- Bolted to a lid, it receives the loop of a latch clamp and takes the whole pull.
- Datum: the axis of the seated crossbar, 26 mm above the mounting face.
- Loop: 7.14 mm wire, its crossbar straight for 38 mm, with legs 44.9 mm apart inside running toward the clamp.
- The loop is laid in from above, must rest there unaided, and is then drawn toward the clamp. It must not ride up under load.
- Load: 9.7 kN toward the clamp, along the mounting face.
- Fixing: M8 screws driven from above.
- Room toward the clamp: 30 mm from the datum.
- Used in damp stores and on open trucks; 100,000 a year.

A channel in 4 mm S355 gives two hooks and a floor for the screws from one blank, folded in a progressive die. It is 38 mm wide, so both walls bear on the straight part of the crossbar and clear the legs by 3.4 mm a side. Each wall takes 4,850 / (4 × 7.14) = 170 MPa in bearing.

The loop lands on a ledge that reaches 14 mm away from the clamp, then slides into a 7.5 mm slot. The hook's lip runs 3 mm past the wire's axis, which keeps the loop from riding up.

The pull acts 26 mm above the lid and tips the catch toward the clamp. One screw therefore sits 32 mm beyond the seat, 56 mm from the tipping edge, where it holds 9,700 × 26 / 56 = 4.5 kN. The other is 12 mm from the seat on the clamp's side, reached between the walls. The channel is 66 mm long and zinc plated.

The model, in FreeCAD:

```python
"""Catch. The origin is on the mounting face, 26 mm below the axis of the seated crossbar; the clamp lies toward +y."""

import math

import FreeCAD as App
import Part
from FreeCAD import Vector

MOUNT_HOLE = 8.5  # for M8 screws
PIVOT_Z = 26
LEGS = 52
LOOP_R = 7
CATCH_T, CATCH_FRONT, CATCH_BACK, CATCH_R = 4, 42, 24, 4
CATCH_W = LEGS - 2 * LOOP_R  # the hooks bear at the ends of the straight crossbar
CATCH_HOLES = (-32, 12)  # from the seat; the front screw holds the tipping moment
SEAT_Z = PIVOT_Z  # level with the pivot of the clamp's handle, which so goes equally far past dead centre however long the loop is set
SEAT_R, SEAT_W, HOOK_H, HOOK_L, HOOK_BACK, LEDGE_L, SKIRT_H = 3.7, 7.5, 6, 3, 12, 14, 12


def outline(corners):
    """A closed wire from corners (y, z, radius), the first of them sharp."""
    points = [Vector(0, y, z) for y, z, r in corners]
    end = points[0]
    edges = []
    for i in range(1, len(corners)):
        point, r = points[i], corners[i][2]
        if not r:
            edges.append(Part.LineSegment(end, point).toShape())
            end = point
            continue
        back = (points[i - 1] - point).normalize()
        ahead = (points[(i + 1) % len(points)] - point).normalize()
        half = back.getAngle(ahead) / 2
        start = point + back * (r / math.tan(half))
        middle = point + (back + ahead).normalize() * (r / math.sin(half) - r)
        if (start - end).Length > 1e-6:  # neighbouring arcs may meet without a line
            edges.append(Part.LineSegment(end, start).toShape())
        end = point + ahead * (r / math.tan(half))
        edges.append(Part.Arc(start, middle, end).toShape())
    edges.append(Part.LineSegment(end, points[0]).toShape())
    return Part.Wire(edges)


def hook_corners(bottom):
    """A wall of the catch, in y from the seat and z from the mounting face: the loop lands on the ledge and is drawn under the hook."""
    ledge, roof = SEAT_Z - SEAT_W / 2, SEAT_Z + SEAT_W / 2
    return [(CATCH_BACK, bottom, 0), (CATCH_BACK, SKIRT_H, CATCH_R), (HOOK_BACK, roof + HOOK_H, CATCH_R),
            (-HOOK_L, roof + HOOK_H, CATCH_R), (-HOOK_L, roof, CATCH_R / 2), (SEAT_R, roof, SEAT_R), (SEAT_R, ledge, SEAT_R),
            (-LEDGE_L, ledge, CATCH_R), (-CATCH_FRONT, SKIRT_H, CATCH_R), (-CATCH_FRONT, bottom, 0)]


def rounded_block(width, bottom, height, radius):
    """A block along y, centred on the origin in plan, with its two long lower edges rounded."""
    block = Part.makeBox(width, 2 * CATCH_FRONT, height, Vector(-width / 2, -CATCH_FRONT, bottom))
    edges = [e for e in block.Edges
             if abs(e.CenterOfMass.z - bottom) < 1e-6 and abs(e.tangentAt(e.FirstParameter).y) > 0.5]
    return block.makeFillet(radius, edges)


top = 2 * SEAT_Z
channel = rounded_block(CATCH_W, 0, top, CATCH_R + CATCH_T)
inside = rounded_block(CATCH_W - 2 * CATCH_T, CATCH_T, top, CATCH_R)
profile = Part.Face(outline(hook_corners(0)))
profile.translate(Vector(-CATCH_W, 0, 0))
walls = profile.extrude(Vector(2 * CATCH_W, 0, 0))
holes = [Part.makeCylinder(MOUNT_HOLE / 2, top, Vector(0, y, 0)) for y in CATCH_HOLES]
catch = channel.cut(inside).common(walls)
for hole in holes:
    catch = catch.cut(hole)

result = catch.removeSplitter()
Part.show(result)
```
